Housing of a small rechargeable microscope lamp, open below, where a separate cap closes it. Heights are from its lower rim, angles from the direction of its stem.

- Circuit board: 35.6 mm round, top face at 12.4 mm, held by two 2.2 mm tapping screws from below, 14.3 mm from the axis at 35 and 215 degrees.
- Dimmer wheel: 18 mm across, axis 13.5 mm out at 90 degrees, between 14.4 and 17 mm. A finger must reach it.
- Micro-B plug and two charge lights at 156 degrees, between 9.5 and 18 mm.
- Frosted lens, 24 mm, glued on top and centred.
- Stem: M4, at 19.1 mm, clamped through the wall between 9 mm washers.
- Cap: held by the board's two screws. It fills the wall below both windows, up to 14 mm at the dimmer and 9.4 mm at the plug.
- Room: 50 mm across, 50 mm high.
- Lamp under 0.1 kg, knocked about by pupils.
- 20,000 a year.

With windows, bosses and a lens seat in one piece, this is an injection moulding. ABS takes knocks and glues well to the lens.

The shell is about 44 mm across and 42 mm high, with side walls near 2.5 mm and 1.3 degrees of draft outside. Both windows are notches that run down to the open rim, so the main mould halves form them. Only the 4.2 mm stem hole needs a side core.

The wall at the stem is flat inside and out and 3 mm thick, so the washers seat squarely. Two bosses hang from the ceiling to the board's top face, each with a 1.7 mm hole for the tapping screw and one rib to the side wall.

On top, a 2 mm high ring of 24.3 mm bore, open on two sides, centres the lens over a 22 mm opening. Shallow flutes run down the outside; the two wide ones, 1.2 mm deep, leave 1.2 to 1.3 mm of wall.

CAD program (FreeCAD, mm):

```python
"""Lamp shell. Its lower rim is at z = 16.6; the stem points along x, and angles run anticlockwise seen from above."""

import FreeCAD as App
import Part
from FreeCAD import Vector
from math import atan2, cos, radians, sin, tan

COLLECTOR = (24, 1.2, 4)
LAMP_R = 21.8
LAMP_Z = (16.6, 56.7)
LAMP_WALL = 1.6
LAMP_DRAFT = 1.3
LAMP_INSIDE_R, LAMP_RING_D, LAMP_RING_H, LAMP_STEPS_Z = 19.3, 33.5, 2, (23, 32.5)
LAMP_FLUTES = [(90, 11), (270, 11), *[(angle, 0.8) for angle in (36, 144, 216, 324)]]  # angle, width
STEM_Z = 35.7
STEM_D = 4
STEM_FLATS = (18.1, 21.1)
BOARD_Z = 27.4
BOARD_T = 1.6
BOARD_SCREW_R = 14.3
BOARD_SCREW_ANGLE = 35
DIMMER_ANGLE = 90
USB_ANGLE = 156
WINDOWS = [(DIMMER_ANGLE, 18, 30.6, 34.2), (USB_ANGLE, 15, 26, 34.6)]  # angle, width, sill, top; for the wheel, and a USB micro-B plug and the charge lights; the cap forms the sills


def polygon_face(points):
    return Part.Face(Part.makePolygon([*points, points[0]]))


def round_piece(*corners, arc=360):
    """A round piece about z, from the corners (diameter, z) of its half section."""
    section = polygon_face([Vector(d / 2, 0, z) for d, z in corners])
    return section.revolve(Vector(0, 0, 0), Vector(0, 0, 1), arc)


def round_top(piece, radius):
    """Fillet the outer edge of the piece's top face."""
    top_face = max(piece.Faces, key=lambda face: face.CenterOfMass.z)
    return piece.makeFillet(radius, [max(top_face.Edges, key=lambda edge: edge.Length)])


def about_z(piece, angle):
    return piece.rotated(Vector(0, 0, 0), Vector(0, 0, 1), angle)


def beyond_flat(x):
    """The space outside the stem's flat at x, which leans with the draft."""
    space = Part.makeBox(10, 60, 60, Vector(0, -30, -30))
    space.Placement = App.Placement(Vector(x, 0, STEM_Z), App.Rotation(Vector(1, 0, 0), Vector(1, 0, 0.009)))
    return space


def lamp_window(angle, width, low, high):
    """A window's notch in the shell's wall; it widens toward the rim."""
    half = lambda z: width / 2 + (WINDOWS[0][3] - z) * tan(radians(3))
    notch = polygon_face(
        [
            Vector(12, -half(low), low),
            Vector(12, half(low), low),
            Vector(12, half(high), high),
            Vector(12, -half(high), high),
        ]
    ).extrude(Vector(14, 0, 0))
    return about_z(notch, angle)


def lamp_flute(angle, width):
    """A flute's cutter, which leans inward with the draft."""
    low = LAMP_Z[0]
    bottom, mouth = LAMP_R - (1.2 if width > 1 else 0.8), LAMP_R + 2
    # the bottom corners are rounded, from the flat bottom round to the sloping sides
    radius = 0.5
    turn = atan2(mouth - bottom, 2.4)
    left = [
        Vector(bottom + radius * (1 - cos(a)), width / 2 + radius * (sin(a) - tan(turn / 2)), low)
        for a in (0, turn / 2, turn)
    ]
    right = [Vector(p.x, -p.y, p.z) for p in left]
    sides = Part.makePolygon(
        [left[2], Vector(mouth, width / 2 + 2.4, low), Vector(mouth, -width / 2 - 2.4, low), right[2]]
    )
    wire = Part.Wire(
        [
            Part.Arc(*left).toShape(),
            *sides.Edges,
            Part.Arc(right[2], right[1], right[0]).toShape(),
            Part.LineSegment(right[0], left[0]).toShape(),
        ]
    )
    flute = Part.Face(wire).extrude(Vector(-45 * tan(radians(LAMP_DRAFT)), 0, 45))
    return about_z(flute, angle)


def lamp_d(z):
    return 2 * (LAMP_R - (z - LAMP_Z[0]) * tan(radians(LAMP_DRAFT)))


def lamp_outside():
    low, top = LAMP_Z
    lamp = round_top(round_piece((0, low), (lamp_d(low), low), (lamp_d(top), top), (0, top)), 1.2)
    for z, step in zip(LAMP_STEPS_Z, (0.9, 0.45)):  # raised steps on the stem's side and on the side opposite
        seam = round_piece((20, low), (lamp_d(low) + step, low), (lamp_d(z) + step, z), (20, z), arc=70)
        for angle in (-35, 145):
            lamp = lamp.fuse(about_z(seam, angle))
    for angle, width in LAMP_FLUTES:
        lamp = lamp.cut(lamp_flute(angle, width))
    lamp = lamp.cut(beyond_flat(STEM_FLATS[1]))
    ring = round_piece(
        (COLLECTOR[0] + 0.3, top),
        (LAMP_RING_D, top),
        (LAMP_RING_D - 0.8, top + LAMP_RING_H),
        (COLLECTOR[0] + 0.3, top + LAMP_RING_H),
    )
    ring = round_top(ring, 0.5)
    slot = polygon_face(
        [
            Vector(-4.3, -LAMP_R, top),
            Vector(4.3, -LAMP_R, top),
            Vector(7.3, -LAMP_R, top + 3),
            Vector(-7.3, -LAMP_R, top + 3),
        ]
    ).extrude(Vector(0, 2 * LAMP_R, 0))
    return lamp.fuse(ring).cut(slot)


def lamp_room():
    low, high = LAMP_Z[0], LAMP_Z[1] - LAMP_WALL
    room = round_piece((0, low), (2 * LAMP_INSIDE_R, low), (2 * (LAMP_INSIDE_R - 0.8), high), (0, high))
    return round_top(room, 0.6).cut(beyond_flat(STEM_FLATS[0]))


seat_z, ceiling = BOARD_Z + BOARD_T, LAMP_Z[1] - LAMP_WALL
shell = lamp_outside().cut(lamp_room())

# screw bosses
boss = round_piece((0, seat_z), (2 * 2.1, seat_z), (2 * 2.35, ceiling), (0, ceiling))
boss = boss.translated(Vector(BOARD_SCREW_R, 0, 0))
inset = (ceiling - seat_z - 1) * tan(radians(0.6))  # the rib narrows downward on all sides
rib = Part.makeWedge(
    BOARD_SCREW_R + 1.5 + inset,
    seat_z + 1,
    -0.8 + inset,
    -0.8,
    BOARD_SCREW_R + 1.5,
    BOARD_SCREW_R + 5 - inset,
    ceiling,
    0.8 - inset,
    0.8,
    BOARD_SCREW_R + 5,
).rotated(Vector(0, 0, 0), Vector(1, 0, 0), 90)
screw_hole = Part.makeCylinder(0.85, 8, Vector(BOARD_SCREW_R, 0, seat_z))
boss = boss.fuse(rib).cut(screw_hole)
for angle in (BOARD_SCREW_ANGLE, BOARD_SCREW_ANGLE + 180):
    shell = shell.fuse(about_z(boss, angle))

for angle, width, sill, top in WINDOWS:
    shell = shell.cut(lamp_window(angle, width, LAMP_Z[0], top))
shell = shell.cut(Part.makeCylinder(COLLECTOR[0] / 2 - 1, 2, Vector(0, 0, LAMP_Z[1] - 2)))
shell = shell.cut(Part.makeCylinder(STEM_D / 2 + 0.1, 8, Vector(STEM_FLATS[1] - 4, 0, STEM_Z), Vector(1, 0, 0)))

result = shell.removeSplitter()
Part.show(result)
```
